Inside a robot joint, wiring must pass through a motor shaft that spins at 2700 rpm. Design the tube that shields it. The tube turns with the slow output and also carries that output's encoder ring at the far end.

z = 0 is the rear face of the output flange, forward positive.

- Flange: bore 25, 13 long. A thin M25 × 1.5 nut, 3.5 thick, can sit in front of it.
- Motor shaft: bore 32, ending at z = -124.5.
- Encoder ring: bore 25, front face at z = -126.5. Its height must be adjustable by a few tenths.
- Ball bearing 25 × 32 × 4, rear face at z = -134.4.

Plugs of 16 × 8 mm have to go through. It must come out backward with ring and bearing on it, without opening the gears. Loads are slight. 600 a year, two per arm.

The plugs are 17.9 mm corner to corner, so the bore is 20. Outside, the tube is 28 mm, which keeps it 2 mm clear of the spinning shaft and leaves a 4 mm wall.

Both ends step down to 24.98 mm. In front, the step rests against the flange's rear face and the threaded end takes the nut, so with the nut off the tube slides out backward. At the rear, the step is at z = -126, half a millimetre before the encoder ring. A shim fills that space and is chosen after measuring, which sets the ring's height. Ring and bearing share the rear seat.

The seats have 0.02 mm of play, so the encoder ring runs true. That play holds nothing, so ring and bearing are pushed up against the shim and bonded to the tube with retaining compound, kept out of the balls. Otherwise the ring could slip round on the tube or slide off its height, and the encoder would misread the output. 6061 is enough for the slight load and adds little weight. Turning from drawn tube saves drilling a 151 mm long bore.

The part in build123d (millimetres):

```python
"""Shoulder cable tube."""

import math
from functools import cache
from build123d import *

SINK = 0.1  # a countersunk head lies this far under a round face
LEAD = 0.5  # lead-in chamfer
FINE_CORD = 1
FACE_LAND = 0.5
GAP = 1.5  # between a housing's front and the next link
BAND_THICK = 1.5
SLANT = 10  # of the parting between housing and cap
SPLINE_Z = -0.5
BEARING_WIDE = 7
WAVE_HIGH = 1.6
SPIRAL_GROOVE = 0.9
SPIRAL_EDGE = 1
PLATE_THICK, PILOT = 9, 1.5  # end plate and its pilot
TUBE_PLAY = 0.02
TUBE_BEARING_WIDE = 4
CODE_THICK = 1.5
SHIM = 0.5
BOARD_THICK = 1.6
CARRIER_THICK = 4
SPACER = 3
SIGNAL = 1.4
SIGNAL_PLUG = 2
BEND_RATIO = 3.2  # a cable's bending radius over its diameter


class Cable:
    """A kind of cable in the arm, with its plug: its cores lie side by side at a socket, and in a bundle elsewhere."""

    def __init__(self, core, pitch, plug, axis, bundle, colours):
        self.core, self.plug, self.axis, self.bundle, self.colours = core, plug, axis, bundle, colours
        self.row = [(k - (len(bundle) - 1) / 2) * pitch for k in range(len(bundle))]
        self.turn = BEND_RATIO * core


TRUNK = Cable(3.2, 7.2, 13, 4.2, [(-1.7, 1.3), (1.7, 1.3)], ("red", "black"))
BUS = Cable(2.5, 0, 2, 2.2, [(0, -2.2)], ("violet",))


class Seat:
    """A socket on a spigot, held by a ring of radial countersunk screws."""

    def __init__(self, outside, spigot, screw, length, count):
        self.outside, self.spigot, self.screw, self.length, self.count = outside, spigot, screw, length, count
        self.angles = [(k + 0.5) * 360 / count for k in range(count)]
        self.tapped = length + SINK + 1 - (outside - spigot) / 2


class Joint:
    """One size of joint. z points to the output and starts at the housing's front; x points along the branch."""

    def __init__(self, **sizes):
        self.__dict__.update(sizes)
        self.neck = self.barrel - 2  # the branch's diameter
        self.seat = Seat(self.neck - 2 * BAND_THICK, *self.socket)
        self.mid = GAP + self.band / 2  # middle of the band and its screws
        self.top = GAP + self.band + 1  # front of the output flange
        self.cross = self.mid - self.out  # where the branch's axis crosses
        self.end = self.cross - self.cap  # top of the cap
        self.mouth = self.branch + self.band / 2  # end of the branch
        self.room = self.barrel / 2 - self.wall
        self.ring_z = SPLINE_Z - self.spline_wide  # crossed roller bearing
        self.recess = self.front_ring + 1.8 * FINE_CORD  # in the circular spline, for the flange's pilot
        self.rear_ring = self.hat_bore + 2 * FACE_LAND  # bore of the O-ring behind the reducer
        self.hat_z = self.ring_z - self.ring_wide
        self.case_z = self.hat_z - self.hat_thick
        self.shoulder_z = self.case_z - self.case_flange
        self.ledge_z = self.shoulder_z - 3 * self.bolt - 3  # back of the housing's shoulder
        self.floor_z = self.shoulder_z + 1.5  # inside the motor case
        self.stack_z = self.floor_z - 1 - self.winding
        self.coil_z = self.stack_z - self.stack - self.winding
        self.pilot_z = self.coil_z - 2  # front of the end plate
        self.rear_z = self.pilot_z - SPIRAL_EDGE - SPIRAL_GROOVE  # front of the rear bearing
        self.lip_z = self.floor_z + BEARING_WIDE + WAVE_HIGH  # the wave spring bears on the motor case here
        self.plate_z = self.pilot_z - PILOT
        self.brake_z = self.plate_z - PLATE_THICK
        self.pillar = self.brake_long + 12
        self.carrier_z = self.brake_z - SHIM - self.pillar
        self.reader_z = self.carrier_z + BOARD_THICK
        self.code_z = self.carrier_z + 4  # face of both encoder rings
        self.spacer_z = self.carrier_z - CARRIER_THICK
        self.board_z = self.spacer_z - SPACER
        self.parts_z = self.board_z - BOARD_THICK  # the board's face that carries the parts
        self.tube_z = self.top + self.nut[1] + LEAD  # front of the cable tube
        self.spline_seat = self.ring_z - 1.5 * self.bolt + self.spline_screw  # the heads of the output flange's screws lie here
        self.nose = self.journal - 2
        self.pillar_shim = math.ceil(self.small)
        self.track = self.tube_bearing / 2 + 5  # the motor's encoder ring begins at this radius
        self.reader = 2 * self.track + 20
        self.reader_circle = self.reader - 6
        self.bolt_angles = [k * 360 / self.bolts for k in range(self.bolts)]
        self.pillar_angles = (self.pillar_angle, 180 - self.pillar_angle, 180 + self.pillar_angle, -self.pillar_angle)
        self.side = 1 if self.in_tube is not self.in_lane else -1  # the tube's supply socket lies on this side of the axis
        self.bus_r = self.board_hole / 2 + 1 + BUS.plug  # mouth of the tube's bus socket
        self.port_r = self.lead_r - BEND_RATIO * SIGNAL - SIGNAL_PLUG  # mouths of the encoder's and the thermistor's sockets

    def rim_z(self, x):
        return self.end + self.skirt - x * math.tan(math.radians(SLANT))

    def lugs(self):
        """Where the cap's posts stand on the housing."""
        spots = [polar(self.cap_circle / 2, a) for a in self.cap_angles]
        return [(x, y, round(self.rim_z(x) + 1.5, 1)) for x, y in spots]


SHOULDER = Joint(
    name="Shoulder", barrel=138, out=86, branch=82, cap=80, band=12, blend=4, skirt=20, corner=6,
    cap_circle=112, cap_angles=(30, 90, 150, 210, 270, 330), cap_screw=3, cap_wall=3,
    wall=5, socket=(124, 4, 12, 12), throat=109,
    size=32, teeth=81.3, spline=106, spline_wide=15.5, spline_circle=94, ring=131, ring_wide=22, ring_circle=120, race=5, hat_thick=4, hat_bore=108, front_ring=82,
    bolt=5, bolts=12, ring_screw=40, spline_screw=30,
    case=101, case_flange=6, stator=85, stack=30, winding=5.5, rim=2.2, air=63, rotor=51, wire=2,
    journal=40, bearing=52, seal=47, nose_seal=48, shaft_bore=32, tube=28, tube_seat=25, tube_bore=20, tube_bearing=32, nut=(30, 3.5),
    wave_thick=1.2, wave_free=2.8, preload=350,
    brake=80, brake_long=17, small=4, brake_screw=25, pillar_circle=91, pillar_angle=30,
    board=120, board_hole=20, pad=(20.5, 26.5, 15, 25), lane=55.5, lead_r=48.5, in_tube=TRUNK, in_lane=TRUNK,
    ratio=120, average=281, gear_peak=459, tilt=450, motor_torque=3.2, motor_peak=9, rpm=2700, brake_torque=3.5, rated=281, peak=400, speed=120)


def polar(r, angle):
    return r * math.cos(math.radians(angle)), r * math.sin(math.radians(angle))


def outline(points, plane=Plane.XY):
    """A closed sketch. A third number with a point is the radius of the arc that leads to it."""
    with BuildSketch(plane) as sketch:
        with BuildLine():
            for a, b in zip(points, points[1:] + points[:1]):
                RadiusArc(a[:2], b[:2], b[2]) if len(b) > 2 else Line(a[:2], b[:2])
        make_face()
    return sketch.sketch


def section(points):
    """Half the section of a round piece, as (radius, z)."""
    return outline(points, Plane.XZ)


def turned(points):
    with BuildPart() as part:
        revolve(section(points), Axis.Z)
    return part.part


def cable_tube_section(j):
    r, seat, bore, step, rear = j.tube / 2, (j.tube_seat - TUBE_PLAY) / 2, j.tube_bore / 2, j.code_z + CODE_THICK + SHIM, j.reader_z - TUBE_BEARING_WIDE
    return [(bore, j.tube_z), (seat - LEAD, j.tube_z), (seat, j.tube_z - LEAD), (seat, GAP), (r, GAP), (r, step), (seat, step), (seat, rear + 0.3), (seat - 0.3, rear), (bore, rear)]


@cache
def make_cable_tube(j):
    """Leads the harness through the motor shaft and brings the output's angle back to its encoder. A nut holds it in the flange, and its rear end runs in a bearing. z = 0 is the housing's front here, and the flange's rear face lies at z = 1.5, so each z is 1.5 more than in the brief."""
    return turned(cable_tube_section(j))


result = make_cable_tube(SHOULDER)
```
